- Holds one landing leg of a drone under its belly. The leg pulls out by hand for transport.
- Datum: x outward from the aircraft's centre plane, y along the body from the strut, z up from the belly's underside.
- Strut: carbon tube of 25 mm, leaning 25 degrees outward toward the ground. Its axis meets z = 0 at x = 67.6, and its end stops 9.4 mm short of that point. A 4.2 mm cross hole, in the plane of the lean, lies 23 mm from that end.
- Hand screw: M4 × 35, through the cross hole.
- Belly: 2.2 mm wall, backed by a 4 mm metal plate with M3 threads at x = 50, y = ±19 and x = 72, y = ±21. The hull's side wall rises from x = 80.6, 0.75 degrees outward.
- Landing: 169 N upward at the skid, x = 173.
- Rain and grit. 1,200 a year.

Landing tries to tip the socket about its outer edge: 169 N × 94 mm over 28.6 mm puts about 280 N on each inner screw. The sloping barrel, flange and tab come out of one mould in PA6-GF30, drawn along the strut.

- **Flange:** 4 mm thick and 52 mm wide, screwed through the belly into the metal plate.
- **Tab:** rises 10 mm outside the hull's side wall. The landing load presses it against that wall.
- **Seat:** a moulded bore has draft and would grip at one end only, so it is milled to 25.05 mm, 34 mm deep. It ends on a shoulder that stops the strut. A 30 degree lead-in helps the leg back in.
- **Clamp:** a slit 2 mm wide and 15 mm deep lets the mouth close. The hand screw crosses it into an M4 insert in the opposite rib, and also passes through the strut, so the leg can't drop out if the clamp slackens.
- **Wall:** about 2.2 mm behind the lead-in, thicker toward the belly, but only 1.7 mm where a pocket hollows the rib above the insert.

The part in CadQuery (millimetres):

```python
"""Leg socket, drawn in the leg's frame: z up the strut from the skid's axis, x outward across the strut, y along the skid.
Sizes taken from the aircraft count x from its centre plane and z from the ground; the belly's underside is at z = 240, the strut at y = 25.5."""

import math
import cadquery as cq

ARM_Z = 346                                     # arm axes, and the seam between hull and top shell
DRAFT = 0.75
BELLY_Z = 240
SIDE_X = 82
M3_FREE = 3.4
TUBE_D = 25
SKID_X = 173
CAP_D = 28
SKID_Z, LEAN = CAP_D / 2, 25
STRUT_TO = 240
LEG_SOCKET_FROM = 206
LEG_SOCKET_D = 30
KNOB_AT = 217
LEG_SCREWS = [(50, -19), (50, 19), (72, -21), (72, 21)]         # x, and y from the strut


def tan(degrees):
    return math.tan(math.radians(degrees))


def facets(points, z0, z1, run):
    """A faceted block from the outline at z0 to z1, each side running in by run."""
    taper = math.degrees(math.atan(run / abs(z1 - z0)))
    return cq.Workplane("XY", origin=(0, 0, z0)).polyline(points).close().extrude(z1 - z0, taper=taper)


def turned(profile):
    """A body of revolution about z, from (radius, height) points."""
    return cq.Workplane("XZ").polyline(profile).close().revolve(360, (0, 0), (0, 1))


def peg(d, z0, z1, draft):
    """A round boss or pin of diameter d at z0; it narrows toward z1 by draft."""
    return turned([(0, z0), (d / 2, z0), (d / 2 - abs(z1 - z0) * tan(draft), z1), (0, z1)])


def rect(x0, x1, y0, y1):
    return [(x0, y0), (x1, y0), (x1, y1), (x0, y1)]


# The aircraft's axes in the leg's frame, from its centre plane and the ground at the strut
OUTWARD = cq.Vector(math.cos(math.radians(LEAN)), 0, -math.sin(math.radians(LEAN)))
UPWARD = cq.Vector(math.sin(math.radians(LEAN)), 0, math.cos(math.radians(LEAN)))
GROUND = OUTWARD * -SKID_X + UPWARD * -SKID_Z
AIRCRAFT_XY = cq.Plane(GROUND, OUTWARD, UPWARD)
AIRCRAFT_XZ = cq.Plane(GROUND, OUTWARD, cq.Vector(0, -1, 0))

TAB_TOP, TAB_HALF, TAB_R, FLANGE_T, FLANGE_HALF, LEG_SEAT_D, KNOB_HOLE = BELLY_Z + 10, 22, 3, 4, 26, TUBE_D + 0.05, 4.3
LEG_LEAD_IN = 2                                 # deep, at 30 degrees
KNOB_RIB, INSERT_RIB, LEG_INSERT = 17.5, 19, (4, 6)            # how far each rib stands from the axis; thread and length of the insert


def hull_corner():
    """The belly and the side wall that a leg socket lies against, as (x, z)."""
    side = lambda z: SIDE_X - (ARM_Z - z) * tan(DRAFT)
    return [(0, BELLY_Z), (side(BELLY_Z), BELLY_Z), (side(300), 300), (0, 300)]


def along_belly(points, half):
    return cq.Workplane(AIRCRAFT_XZ).polyline(points).close().extrude(half, both=True)


def insert_rib_core():
    """Hollows the rib above the insert.."""
    core = facets(rect(1.8 - INSERT_RIB, 5 - INSERT_RIB, -3.3, 3.3), 262, KNOB_AT + 7, 0.35)
    return core.edges("not #Z").fillet(0.8)


def side_tab(wall, foot):
    """The tab that lies against the hull's side, its two upper corners rounded."""
    tab = along_belly([(wall - 6, foot), (wall + 2.5, foot), (wall + 2.7, TAB_TOP), (wall - 6, TAB_TOP)], TAB_HALF)
    return tab.faces(cq.selectors.DirectionMinMaxSelector(UPWARD)).edges("not |Y").fillet(TAB_R)


def leg_socket_blank():
    """Without the strut's seat and the holes."""
    wall, under_tab = hull_corner()[1][0], along_belly(rect(0, 200, 0, TAB_TOP - 2), 40)
    foot = BELLY_Z - FLANGE_T
    part = peg(LEG_SOCKET_D + 0.8, 268, LEG_SOCKET_FROM, 0.6).intersect(under_tab)
    part = part.union(along_belly([(43, BELLY_Z), (43 + FLANGE_T * tan(LEAN + 2), foot), (wall - 2, foot), (wall - 2, BELLY_Z)], FLANGE_HALF))
    part = part.union(side_tab(wall, foot))
    for start, end in ((10, KNOB_RIB), (-INSERT_RIB, -10)):     # seats for the hand screw and its insert
        part = part.union(facets(rect(start, end, -5.5, 5.5), 262, LEG_SOCKET_FROM, 0.6).intersect(under_tab))
    bore = peg(TUBE_D - 1.4, 268, STRUT_TO, 0.6).intersect(along_belly(rect(0, wall - 1.5, 0, 300), 40))
    return (
        part.cut(along_belly(hull_corner(), 40))
        .cut(facets(rect(-1, 1, -20, 20), LEG_SOCKET_FROM, LEG_SOCKET_FROM + 15, 0.2))
        .cut(bore)
        .cut(insert_rib_core())
    )


def make_leg_socket():
    r, mouth = LEG_SEAT_D / 2, LEG_SOCKET_FROM
    seat = turned([(0, mouth), (r + LEG_LEAD_IN * tan(30), mouth), (r, mouth + LEG_LEAD_IN), (r, STRUT_TO), (0, STRUT_TO)])
    across = cq.Workplane("YZ", origin=(0, 0, KNOB_AT))
    screws = (
        cq.Workplane(AIRCRAFT_XY)
        .workplane(offset=BELLY_Z - FLANGE_T - 0.1)
        .pushPoints(LEG_SCREWS)
        .circle(M3_FREE / 2)
        .extrude(FLANGE_T + 0.2)
    )
    return (
        leg_socket_blank()
        .cut(seat)
        .cut(across.circle(KNOB_HOLE / 2).extrude(20))
        .cut(across.circle((LEG_INSERT[0] + 1) / 2).extrude(-20))
        .cut(screws)
    )


result = make_leg_socket()
```
